A flat plate, 120.6 x 199.6 mm, closes the inner side of a belt drive's housing, and a box-shaped cover slides over it square to the plate. The plate's rear and bottom edges are folded up and lap the cover's walls; along the top and front edges nothing laps, and a gap of 0.4 mm stays open to drifting snow. This piece closes that gap, with switches standing as near as 8 mm to the same edges. The cover comes off for service at -20 °C. Three a year are needed.

The cover moves along the seal, so the seal has to press sideways on its walls. A strip of closed-cell foam, glued to the plate and overhanging its edge, does that without screws.

The strip is 5 mm wide and 5 high. It overhangs the plate by 1.7 mm, so the cover's wall, 0.4 mm away, squeezes it by 1.3, about a quarter of its width. The other 3.3 mm are the glued foot, well clear of the switches.

I cut it by laser as one L, 118 mm along the top and 197 along the front. Two straight strips would leave a joint at the upper front corner. Both ends stop where the plate's bends begin, 4 mm short of the folded edges' outer faces, since the foam can't lie flat on a bend. The foam alone would leave a slit of 0.4 x 4 mm open to the snow at each end, so I fill each slit with a dab of silicone sealant on the plate's edge, from the foam's end to the cover's corner. It is a neutral-curing one, since the acid kind can corrode the switches' leads. The cover's walls are greased there first; then the cover is screwed on while the dabs are wet, and stays on for a day. The dabs cure to the gap's shape and stay on the plate, so that the cover still comes off.

The part in CadQuery (millimetres):

```python
"""Cover seal. Along the drive plate's top and front, where no flange laps the cover. The slits past its ends are filled with sealant; drawn open"""

import cadquery as cq

BEND_R = {1.5: 1.5, 2: 2, 3: 4, 4: 5}  # inside radius by sheet thickness
SIDE_X0 = -55
SIDE_X1 = 69
SIDE_BOTTOM = -148
SIDE_TOP = 55
SIDE_T = 1.5
DRIVE_T = 2
WIPE_T, WIPE_W, WIPE_PRESS = 5, 5, 1.3  # foam strips that press edgewise on a cover

front, top, flange = SIDE_X0 + SIDE_T - WIPE_PRESS, SIDE_TOP - SIDE_T + WIPE_PRESS, SIDE_T + DRIVE_T + BEND_R[DRIVE_T]
rear, bottom = SIDE_X1 - flange, SIDE_BOTTOM + flange
seal = (
    cq.Workplane("XY")
    .polyline([(front, top), (front, bottom), (front + WIPE_W, bottom), (front + WIPE_W, top - WIPE_W), (rear, top - WIPE_W), (rear, top)])
    .close()
    .extrude(WIPE_T)
    .edges("|Z")
    .fillet(1)
)

result = seal
```
